This shell is the back half of a toy robot's head, which a child turns 40° each way; it meets the front half on the plane through the neck axis. Heights run from the underside of the torso's neck plate, less 0.2 mm: the plate is 2.6 mm thick, from 0.2 to 2.8 mm, with a 31.4 mm bore in which a 28 × 2 mm O-ring gives friction, and its stops stand 55° from the seam, outside 19 mm radius, and reach down to -2.5 mm. Between heights of 6 and 12 mm the torso's top closes round the neck with a 39 mm hole. A 28 mm speaker faces backward at height 39.5 mm, its rim 19.5 mm behind the axis. At height 43.2 mm each side carries a round ear, 27.6 mm across, with a 30.8 × 1.8 mm flange whose outer face is 30.5 mm from the axis. Five 1 mm wires rise through the neck and must not pull on their joints. Allow for 10 N at an ear, 33 mm out. Yearly need: 100,000.

Splitting the head through the ears and neck lets the two halves trap the ears, with no glue. The shell is moulded ABS with 2 mm walls, and opens straight from its mould.

Below the head a 28 mm journal carries the O-ring, and a 37 mm flange under the torso's plate keeps the head on. Lugs reach 22 mm radius and 15° from the seam, so they meet the stops after 40°. A 10 N push at an ear puts 0.33 N m / 20.5 mm = 16 N on a lug.

A ring with a 28.2 mm bore seats the speaker behind 17 holes of 2 mm, and glue holds it there. A rib inside each ear opening leaves 1.95 mm at the rim for the 1.8 mm flange, since wall and rib are drafted. Two short ribs pinch the wires against the front half. Three screws enter from behind, in wells, so the face stays clean.

CAD program (CadQuery, mm):

```python
"""Head rear. x runs across, y up and z backward from the neck axis; the brief's height 0 is y = 287.8."""

import math
import cadquery as cq

WALL = 2
RIB = 1.2  # at its tip
DRAFT = 0.7
CONE = 6  # draft of a ring-shaped face that stands across the parting
TALL = 50  # above any shell
PLAY = 0.2
SCREW_HOLE = 2.9
WELL_D, COLUMN_D = 5.3, 7.8
SPIGOT_D, SPIGOT_H, SEAT_H = 4.6, 1, 3
HEAD_ROWS = [(305, 21.5, 20.5), (313.5, 29.2, 25.1), (344, 29.6, 25.5)]  # a crease runs round the chin
BROW_ROWS = [(341, 30.4, 26.6), (354, 30.6, 27.2), (358, 26.5, 23.2)]  # and round the crown
CREST_W, CREST_TOP, CREST_DEEP, CREST_EDGE = 24, 363, 19, 1.5
HEAD_SCREWS = [(-21.6, 348), (21.6, 348), (0, 299.3)]
EAR_Z = 331
EAR_X = 32.8
EAR_BOSS_R = 18.5
EAR_R = 13.8
SPEAKER_D, SPEAKER_Z, SPEAKER_SEAT = 28, 327.3, 19.5
SOUND_HOLE_D, SOUND_RINGS = 2, (6.2, 11.5)
NECK_R, NECK_FOOT, NECK_FLANGE_R, NECK_FLANGE = 19.3, 290.7, 18.5, 287.8
NECK_RING_BORE = 28
NECK_LUG_R = 22
NECK_LUG_ARC = 15
WIRE_GRIP = 0.85
HEAD_GRIP_Z = 305


def prism(x0, y0, x1, y1, start=0, end=TALL, draft=DRAFT):
    """A drafted block: the rectangle holds at start and narrows toward end, or widens if draft is negative."""
    shrink = abs(end - start) * math.tan(math.radians(draft))
    width, height = abs(x1 - x0), abs(y1 - y0)
    return (
        cq.Workplane("XY", origin=((x0 + x1) / 2, (y0 + y1) / 2, start))
        .rect(width, height)
        .workplane(offset=end - start)
        .rect(width - 2 * shrink, height - 2 * shrink)
        .loft(ruled=True)
    )


def rib(x0, y0, x1, y1, tip=0, root=TALL):
    """A rib that grows from its tip toward the wall."""
    return prism(x0, y0, x1, y1, tip, root, -DRAFT)


def peg(d, start, end, at=(0, 0), draft=DRAFT):
    """A drafted round: d across at start, narrower toward end, or wider if draft is negative."""
    length = abs(end - start)
    way = cq.Plane((*at, start), (0, 1, 0), (0, 0, end - start))
    cone = cq.Solid.makeCone(d / 2, d / 2 - length * math.tan(math.radians(draft)), length)
    return cq.Workplane(obj=cone.moved(way.location))


def post(d, tip, at=(0, 0), root=TALL):
    return peg(d, tip, root, at, -DRAFT)


def turned(profile):
    """Half a body of revolution about y, from points (y, radius). Steps are coned for draft, and so are ends that have no step to a bore."""
    true = [(profile[0][0], 0), *profile, (profile[-1][0], 0)]
    points = [list(point) for point in true]
    for k, ((y0, r0), (y1, r1)) in enumerate(zip(true, true[1:])):
        if y0 == y1 and (r0 * r1 or [y for y, _ in profile].count(y0) == 1):
            points[k + (r1 > r0)][0] += (r1 - r0) * math.tan(math.radians(CONE))
    return cq.Workplane("XY").polyline([(-r, y) for y, r in points]).close().revolve(180, (0, 0, 0), (0, 1, 0))


def at_ears(shape):
    """The shape turned from the y axis to the axis of the ears."""
    return shape.rotate((0, 0, 0), (0, 0, 1), 90).translate((0, EAR_Z, 0))


def sector(inner, outer, start, end, arc):
    """Part of a ring about y, with drafted flat ends, that rises from the parting on the -x side through the angle arc."""
    return (
        cq.Workplane("XY")
        .polyline([(-inner, start - 1), (-outer, start - 1), (-outer, end + 1), (-inner, end + 1)])
        .close()
        .revolve(arc, (0, 0, 0), (0, 1, 0))
        .intersect(prism(-TALL, start, TALL, end))
    )


def glide(rows, y):
    """The sizes at the height y, on curves that pass through the rows and never overshoot them."""
    rates = [[(v - u) / (b[0] - a[0]) for u, v in zip(a, b)] for a, b in zip(rows, rows[1:])]
    slopes = [rates[0], *([2 * p * q / (p + q) if p * q > 0 else 0 for p, q in zip(a, b)] for a, b in zip(rates, rates[1:])), rates[-1]]
    k = min(max(sum(row[0] <= y for row in rows) - 1, 0), len(rows) - 2)
    step = rows[k + 1][0] - rows[k][0]
    t = min(max((y - rows[k][0]) / step, 0), 1)
    return [(1 + 2 * t) * (1 - t) ** 2 * a + t * (1 - t) ** 2 * step * p + t * t * (3 - 2 * t) * b + t * t * (t - 1) * step * q
            for a, b, p, q in zip(rows[k], rows[k + 1], slopes[k], slopes[k + 1])]


def body(rows, wall=0, full=0.8, slopes=(0.015, -0.015)):
    """Half a sculpted body, lofted along y through rows (y, half width, depth); with wall, the room inside it.
    full: 0.55 gives elliptic sections, 1 nearly square ones. slopes: how the two ends lean."""
    first, last = rows[0][0] + wall * math.hypot(1, slopes[0]), rows[-1][0] - wall * math.hypot(1, slopes[1])
    sections = []
    for y in [first, *(row[0] for row in rows[1:-1]), last]:
        near = [(glide(rows, y + wall * math.sin(a)), wall * math.cos(a)) for a in (math.radians(k) for k in range(-85, 86, 5))]
        half_width, deep = (min(row[i] - reach for row, reach in near) for i in (1, 2))
        slope = slopes[0] + (slopes[1] - slopes[0]) * (y - first) / (last - first)
        arcs = [[(x, 0), (x - math.copysign(0.03 * deep, x), full * deep), (full * x, deep), (0, deep)] for x in (-half_width, half_width)]
        curves = [cq.Edge.makeBezier([cq.Vector(x, y + slope * z, z) for x, z in arc]) for arc in (arcs[0], arcs[1][::-1])]
        base = cq.Edge.makeLine(cq.Vector(half_width, y, 0), cq.Vector(-half_width, y, 0))
        sections.append(cq.Wire.assembleEdges([*curves, base]))
    skin = [face for face in cq.Solid.makeLoft(sections, True).Faces() if face.Center().z > 0.01]
    rim = cq.Wire.assembleEdges([edge for face in skin for edge in face.Edges() if edge.Center().z < 1e-4])
    shell = cq.Shell.makeShell([*skin, cq.Face.makeFromWires(rim)])
    return cq.Workplane(obj=cq.Solid.makeSolid(shell).fix())


def crest(wall):
    """The crest with the edges of its top face rounded. Inside a wall that is thicker than the radius they stay sharp."""
    deep = CREST_DEEP - wall
    foot, top = (
        cq.Sketch()
        .rect(CREST_W - 2 * inset, CREST_TOP - 335 - 2 * inset)
        .vertices()
        .fillet(max(3 - inset, 0.3))
        .reset()
        for inset in (wall, wall + deep * math.tan(math.radians(3)))
    )
    block = cq.Workplane("XY").placeSketch(foot, top.moved(cq.Location(cq.Vector(0, 0, deep)))).loft(ruled=True)
    if CREST_EDGE > wall:
        block = block.faces(">Z").edges().fillet(CREST_EDGE - wall)
    return block.translate((0, (335 + CREST_TOP) / 2, 0))


def well(at):
    """The well, screw hole and locating socket in a column."""
    return (
        post(WELL_D, SEAT_H, at, TALL + 1)
        .union(peg(SCREW_HOLE, SEAT_H, 0, at))
        .union(peg(SPIGOT_D + PLAY, SPIGOT_H, -1, at, -DRAFT))
    )


def wire_grip(x0, x1, y):
    """With its fellow in the other half, this rib pinches the wires, so that their solder joints take no pull."""
    return rib(x0, y - RIB / 2, x1, y + RIB / 2, WIRE_GRIP / 2)


def head_form(wall):
    end, r = EAR_X - wall, EAR_BOSS_R - wall
    form = body(HEAD_ROWS, wall, 0.74).union(body(BROW_ROWS, wall, 0.76)).union(crest(wall))
    if wall:
        form = form.union(body([(336, 29.2, 25), (349, 29.2, 25)], wall, 0.74))
    ears = turned([(-end, EAR_R - 1), (-end, r - 3 + wall), (4 - end, r), (end - 4, r), (end, r - 3 + wall), (end, EAR_R - 1)])
    return form.union(at_ears(ears))


def neck_form(wall):
    journal, foot = NECK_RING_BORE / 2, NECK_FLANGE - WALL - 0.4
    if wall:
        return turned([(foot - 4, journal - wall), (NECK_FOOT + wall, journal - wall), (NECK_FOOT + wall, NECK_R - wall), (314, NECK_R - wall)])
    return turned([(foot, journal - WALL - 1), (foot, NECK_FLANGE_R), (NECK_FLANGE, NECK_FLANGE_R), (NECK_FLANGE, journal), (NECK_FOOT, journal),
                   (NECK_FOOT, NECK_R), (312, NECK_R)])


ear_seat = EAR_X - WALL
room = head_form(WALL).union(neck_form(WALL))
for at in HEAD_SCREWS:
    room = room.cut(post(COLUMN_D, 0, at))
for way in (-1, 1):
    room = room.cut(wire_grip(way * 4.5, way * 9, HEAD_GRIP_Z))
    # the ear's flange stands between the wall and this rib
    room = room.cut(rib(way * (ear_seat - 2.3), EAR_Z - 7, way * (ear_seat - 2.3 - RIB), EAR_Z + 7, 9))
speaker_ring = (
    post(SPEAKER_D + 2.8, SPEAKER_SEAT - 2, (0, SPEAKER_Z))
    .cut(peg(SPEAKER_D + PLAY, SPEAKER_SEAT, 0, (0, SPEAKER_Z), -DRAFT))
    .cut(peg(SPEAKER_D - 2.2, SPEAKER_SEAT - 3, TALL, (0, SPEAKER_Z)))
)
room = room.cut(speaker_ring)

half = head_form(0).union(neck_form(0)).cut(room)
ear_holes = at_ears(turned([(-40, EAR_R + 0.1), (40, EAR_R + 0.1)]))
half = half.cut(ear_holes.cut(prism(1.5 - ear_seat, 300, ear_seat - 1.5, 360, draft=-DRAFT)))
lug = sector(NECK_FLANGE_R - 3.5, NECK_LUG_R, NECK_FLANGE - WALL + 0.1, NECK_FLANGE - 0.5, NECK_LUG_ARC)
half = half.union(lug).union(lug.mirror("YZ"))
for at in HEAD_SCREWS:
    half = half.cut(well(at))

speaker_origin = (0, SPEAKER_Z, SPEAKER_SEAT)
half = half.cut(cq.Workplane("XY", origin=speaker_origin).circle(SOUND_HOLE_D / 2).extrude(10))
for radius in SOUND_RINGS:
    half = half.cut(
        cq.Workplane("XY", origin=speaker_origin).polarArray(radius, 0, 360, 8).circle(SOUND_HOLE_D / 2).extrude(10)
    )

result = half
```
